In front of an order picker's standing place, a fork lift runs in two upright rails behind a sheet panel. The top of this shaft needs a removable cover that also serves as the sill a person leans over to reach the pallet. Origin: middle of the cab, on the panel's face toward the person; y away from the person, in mm.

- The rails end level, at x = ±200 to ±250, y = 4 to 104. Each is tapped M5 at x = ±225, y = 9.5 and 98.5.
- The panel is 4 thick. It runs across both rails on the person's side and ends 1 below their tops.
- The lift's moving plate begins at y = 109 and stops 30 below the rails' tops.
- A person leans on the near edge with up to 1,000 N.
- Sleeves and hands pass over it.
- 400 a year, indoor use.

The cover is one flat sheet, 500 × 109 mm, laser-cut from S235. It reaches from the panel's near face to the line where the moving plate begins, so the gap over the mechanism is closed and the pallet side stays free.

At 4 mm the sheet alone is too soft for a person: 1,000 N in the middle of the 400 mm between the rails would bend it by about 11 mm. It does not have to carry that. After 1 mm it rests on the panel's upper edge, which runs right under the edge that people lean on. A thicker or folded cover would add weight without need.

Four 5.5 mm holes take M5 screws into the rails, so the cover comes off for work on the chain. The corners have a 5 mm radius, and the cut edges are broken by hand because the sheet is too long for tumbling. It is powder-coated.

The model, in FreeCAD:

```python
"""Fork lift cap. The panel's face toward the person, y = 0 in the brief, lies at y = 1496 here; z = 0 is the rails' tops."""

import FreeCAD as App
import Part
from FreeCAD import Vector

POST_X = 210
POST = 80
POST_OUT = POST_X + POST / 2
SHEET_T = 4
FORK_RAIL_Y = 1550
FORK_RAIL = (100, 50, 11)
CAB_FRONT = FORK_RAIL_Y - FORK_RAIL[0] / 2
FORK_PLATE_Y = 1605
EDGE_BREAK, FINGER_HOLE = 0.2, 23  # a finger gets into larger holes, so their edges are broken too
CLEAR = {3: 3.4, 4: 4.5, 5: 5.5, 6: 6.6, 8: 9, 10: 11, 12: 13.5, 16: 17.5}


def grid(us, vs):
    return [(u, v) for u in us for v in vs]


def both(size, centre=0):
    return (centre - size, centre + size)


def block(xs, ys, zs, radius):
    box = Part.makeBox(xs[1] - xs[0], ys[1] - ys[0], zs[1] - zs[0], Vector(xs[0], ys[0], zs[0]))
    middle = (zs[0] + zs[1]) / 2
    return box.makeFillet(radius, [e for e in box.Edges if abs(e.CenterOfMass.z - middle) < 0.001])


def holes(d, span, points):
    return [Part.makeCylinder(d / 2, span[1] - span[0], Vector(x, y, span[0])) for x, y in points]


CAP_SCREWS = grid(both(POST_OUT - 25), both((FORK_RAIL[0] - FORK_RAIL[2]) / 2, FORK_RAIL_Y))


def brushed(blank):
    """A plate that is too large for the tumbler: the edges along its cuts are broken by hand."""
    edges = []
    for edge in blank.Edges:
        if len(edge.Vertexes) == 1:
            if 2 * edge.Curve.Radius > FINGER_HOLE:
                edges.append(edge)
        elif abs(edge.Length - SHEET_T) > 0.001:
            edges.append(edge)
    return blank.makeChamfer(EDGE_BREAK, edges)


def make_fork_lift_cap():  # the sill that the picker leans over; carriage and pulley stay 30 or more under it
    plate = block(both(POST_OUT), (CAB_FRONT - SHEET_T, FORK_PLATE_Y), (0, SHEET_T), 5)
    plate = plate.cut(holes(CLEAR[5], (0, SHEET_T), CAP_SCREWS))
    return brushed(plate)


result = make_fork_lift_cap()
Part.show(result)
```
